Solvent vapour and hot air must not leak round the front door of a ribbon dryer. Heights are from the dryer's underside and widths from its middle: the door's flat rim reaches ±650 mm and from 31 to 312 mm high, and the opening behind it ±610 mm and from 50 to 276 mm. Shut, the door leaves a gap of 4 mm to the dryer's front, and a latch at each end holds it. The oven inside can reach 180 °C, though the rim is cooler, and the door is opened to thread ribbons. Sixty seals a year are wanted.

Two latches have to close more than three metres of seal, so it must be soft. I choose closed-cell silicone sponge, which stands 200 °C, even though the rim stays cooler than the oven.

It is 6 mm thick and the door squeezes it to 4 mm. A third of its thickness takes up uneven sheet without a hard pull on the latches.

The band is 10 mm wide and follows the rim's outer edge, as far from the heat as it can lie: 30 mm from the opening at the ends, 26 mm above it and 9 mm below.

It is cut from sheet as one closed frame, 1300 × 281 mm, so there is no joint at the corners to leak. It is glued to the dryer's front, where opening the door does not drag it about.

The part in CadQuery (millimetres):

```python
"""Dryer gasket."""

import cadquery as cq

DRYER_HALF = 650
DRYER_SIDE = 126
DRYER_H = 312
GASKET_T = 6
GASKET_W = 10
HATCH_Z0 = 31

width = 2 * DRYER_HALF
height = DRYER_H - HATCH_Z0

result = (
    cq.Workplane("XZ", origin=(0, -DRYER_SIDE, (HATCH_Z0 + DRYER_H) / 2))
    .rect(width, height)
    .rect(width - 2 * GASKET_W, height - 2 * GASKET_W)
    .extrude(GASKET_T)
)
```
